Two tubes, both 9.525 mm across, have to be tied together near the middle of a drone's spray boom: the boom itself and, 42 mm above its axis, a brace that slopes down toward the tip at 11 degrees to the boom, in the same upright plane. The brace pulls with up to 36 N along its length and must be adjustable to set the boom level. On the inboard side a nozzle holder ends 7 mm from the plane of the joint; the surroundings are wet with spray and shaken by the rotors, and 120 are wanted yearly.

One flat block can hold both tubes if each end is a pinch clamp of its own: the boom's end is set once, and the brace's end is loosened to level the boom.

The block is 66 mm high, 15 wide and 10 thick, so it stands 2 mm clear of the nozzle holder. It is milled from PA6, which is tough enough to bend at the slits and doesn't mark thin tubes. Both bores are 9.6 mm. The upper one is drilled at 11 degrees in a jig, since a straight bore would kink the brace.

Each end has a 2.5 mm slit and a 3.4 mm hole for an M3 screw, 7.8 mm beyond the tube's axis. That leaves at least 1.1 mm between hole and bore, and 2.5 mm outside the hole. The ends are square, with 2.5 mm corners, so that screw head and nut seat mostly on flat sides.

CAD program (FreeCAD, mm):

```python
"""Strut link. Slit at both ends: one screw pinches the boom, the other the strut. Its ends are square, with rounded corners, to seat the screws' heads and nuts."""

import math
import FreeCAD as App
import Part
from FreeCAD import Vector

X, Y = Vector(1, 0, 0), Vector(0, 1, 0)
TO_X = App.Rotation(Y, 90)
CLEAR = {3: 3.4, 4: 4.5}  # clearance drills
LEAD_IN = 0.4
BOOM_BORE = 9.6
ARM_Z = 346
PLATE, HUB_GAP = 1.9, 32
HUB_LOW = ARM_Z - HUB_GAP / 2 - PLATE
SOCKET_H = 22
BOOM_Z = 143
BOOM_RISE = 1.5
NOZZLES = 3
NOZZLE_FIRST = 165
NOZZLE_PITCH = 433
NOZZLE_X = [NOZZLE_FIRST + k * NOZZLE_PITCH for k in range(NOZZLES)]
ANCHOR_H = 10
ANCHOR_PIN = 21
ANCHOR_Z = HUB_LOW - SOCKET_H - ANCHOR_H / 2 - 0.3
LINK_X, LINK_SPAN, LINK_W, LINK_T, LINK_END, LINK_SCREW, LINK_FILLET, LINK_SLIT = NOZZLE_X[1] + 19, 42, 15, 10, 12, 7.8, 2.5, 2.5


def lead_in(d, mouth):
    """What a 45 degree chamfer takes from a bore; z of the place mouth points into the bore."""
    cone = Part.makeCone(d / 2 + LEAD_IN, d / 2 - LEAD_IN, 2 * LEAD_IN)
    cone.Placement = mouth
    return cone


RISE = App.Rotation(Y, -BOOM_RISE)
STRUT_PIN = Vector(ANCHOR_PIN, 0, ANCHOR_Z - BOOM_Z)
STRUT_RUN = RISE.multVec(Vector(LINK_X, 0, LINK_SPAN)) - STRUT_PIN
STRUT_FALL = math.degrees(math.atan2(-STRUT_RUN.z, STRUT_RUN.x))
LINK_SLANT = STRUT_FALL + BOOM_RISE
LINK_SCREWS = (-LINK_SCREW, LINK_SPAN + LINK_SCREW)

piece = Part.makeBox(LINK_T, LINK_W, LINK_SPAN + 2 * LINK_END, Vector(-LINK_T / 2, -LINK_W / 2, -LINK_END))
piece = piece.makeFillet(LINK_FILLET, [e for e in piece.Edges if e.BoundBox.XLength > LINK_T / 2])

cuts = [
    Part.makeBox(2 * LINK_T, LINK_SLIT, 2 * LINK_END, Vector(-LINK_T, -LINK_SLIT / 2, z))
    for z in (-2 * LINK_END, LINK_SPAN)
]
bore = Part.makeCylinder(BOOM_BORE / 2, 2 * LINK_T, Vector(-LINK_T, 0, 0), X)
cuts.append(bore)
cuts.append(bore.rotated(Vector(0, 0, 0), Y, LINK_SLANT).translated(Vector(0, 0, LINK_SPAN)))
cuts.append(lead_in(BOOM_BORE, App.Placement(Vector(-LINK_T / 2, 0, 0), TO_X)))
for z in LINK_SCREWS:
    cuts.append(Part.makeCylinder(CLEAR[3] / 2, 2 * LINK_W, Vector(0, -LINK_W, z), Y))

for tool in cuts:
    piece = piece.cut(tool)

result = piece.removeSplitter()
Part.show(result)
```
